A slide in the body of a dancing toy moves 12 mm down and must swing each leg 45° outward. Design the lever between them, one part for both sides. The left one is fitted turned by 180° about the vertical.

Datum: the hip's pivot, x outward, z up.
- Pivot: a moulded boss, 4.9 to 5.1 mm thick, between two faces 9.2 mm apart. The body must not rock on it.
- Slide: a 2 mm plate, 2.3 mm behind the lever's middle plane, with a level slot 4.85 wide, flared over the first 0.5 mm of its depth on the lever's side. At the top of the stroke the slot lies 14 mm above the pivot.
- Leg: a 4.9 mm spigot at (9.5, -23.5) and a 2.4 mm peg at (6.3, -15.6), clamped in a space 4 mm thick. The tongue leaves a ball of 10.3 mm radius.

A child's lean puts up to 40 N on the slide's slot before a clutch slips. Grease-free; 400,000 a year.

The pin's place decides the swing. At 11 mm inward and 14 up, its radius is 17.8 mm. When it drops 12 mm, the lever turns from 51.8° to 6.4°, which is 45°.

One part serves both sides because the pin stands out on both faces. It is 4.6 mm thick and 10 mm long in all, and passes right through the slide's plate. At 40 N it bends over 1.55 mm: 62 N mm / 9.4 mm³ = 6.6 MPa. Acetal yields near 65, which leaves a margin for knocks on the foot. A 1.6 mm core keeps the pin from sinking in the mould.

The plate is 4 mm thick, but the hub is 9 mm long. With only 0.2 mm of end play it keeps the body upright. The bore is 5.3 mm.

The tongue is 10 mm wide where it leaves the ball. Two holes, for spigot and peg, stop the leg from turning on it. Acetal slides dry on the boss and in the slot.

The part in FreeCAD (millimetres):

```python
"""Leg lever."""

import math
import FreeCAD as App
import Part
from FreeCAD import Vector


RUN = 0.3  # gap between the lever and the slide's plate
LEAD_IN = 0.5
PIN_CORE = 1.6  # keeps a thick pin from sinking
SPIGOT = 5
HIP_R = 10.3
WING_T = 2
LEVER_T, LEVER_PIN, LEVER_HUB, LEVER_EYE, LEVER_END = 4, 4.6, 12, 8, 7.6
LEVER_WIDE, LEVER_ROOT = 10, 8.4  # widths of the tongue and the pin's arm
LEG_PIN = (-11, 14)
HIP_HUB_D = 7.6
HIP_HUB_LONG = 9
HIP_BORE = 5.3
HEEL_PEG = 2.4
LEG_SCREWS = [(9.5, -23.5), (35, -36)]
LEG_PEG = (6.3, -15.6)


def hole(at, y0, y1, d):
    return Part.makeCylinder(d / 2, y1 - y0, Vector(at[0], y0, at[1]), Vector(0, 1, 0))


def bore(d, y0, y1, chamfer_by=0.25):
    """A hole along y with a lead-in at both mouths."""
    r, c = d / 2, chamfer_by
    return hole((0, 0), y0, y1, d).multiFuse([
        Part.makeCone(r + c, r, c, Vector(0, y0, 0), Vector(0, 1, 0)),
        Part.makeCone(r + c, r, c, Vector(0, y1, 0), Vector(0, -1, 0)),
    ])


def lever_arm(end, stations):
    """The arm from the pivot toward end, through (distance, width) stations."""
    long = math.hypot(*end)
    ux, uz = end[0] / long, end[1] / long
    edge = [(along, -wide / 2) for along, wide in stations]
    outline = edge + [(along, -aside) for along, aside in reversed(edge)]
    points = [Vector(along * ux - aside * uz, -LEVER_T / 2, along * uz + aside * ux) for along, aside in outline]
    return Part.Face(Part.makePolygon(points + points[:1])).extrude(Vector(0, LEVER_T, 0))


def lever(pin, eye, ball_r):
    """Flat, with a pin on each face, so that it serves left and right. Its tongue is widest where it leaves the ball."""
    half_t = LEVER_T / 2
    body = hole((0, 0), -half_t, half_t, LEVER_HUB).multiFuse([
        lever_arm(eye, [(0, LEVER_WIDE), (ball_r + 3, LEVER_WIDE), (math.hypot(*eye), LEVER_EYE - 0.2)]),
        lever_arm(pin, [(0, LEVER_ROOT), (math.hypot(*pin), LEVER_END - 0.2)]),
        hole(pin, -half_t, half_t, LEVER_END),
        hole(eye, -half_t, half_t, LEVER_EYE),
    ]).removeSplitter()
    body = body.cut(hole(eye, -half_t - 1, half_t + 1, SPIGOT + 0.1))

    reach = LEVER_T / 2 + RUN + WING_T + LEAD_IN + 0.2
    pins = hole(pin, -reach, reach, LEVER_PIN)
    pins = pins.makeChamfer(LEAD_IN, [e for e in pins.Edges if isinstance(e.Curve, Part.Circle)])
    body = body.fuse(pins).removeSplitter()
    return body.cut(hole(pin, -reach - 1, reach + 1, PIN_CORE))


half = HIP_HUB_LONG / 2
part = lever(LEG_PIN, LEG_SCREWS[0], HIP_R)
part = part.fuse(hole((0, 0), -half, half, HIP_HUB_D)).removeSplitter()
part = part.cut(bore(HIP_BORE, -half, half))
part = part.cut(hole(LEG_PEG, -half, half, HEEL_PEG + 0.1))

result = part.removeSplitter()
Part.show(result)
```
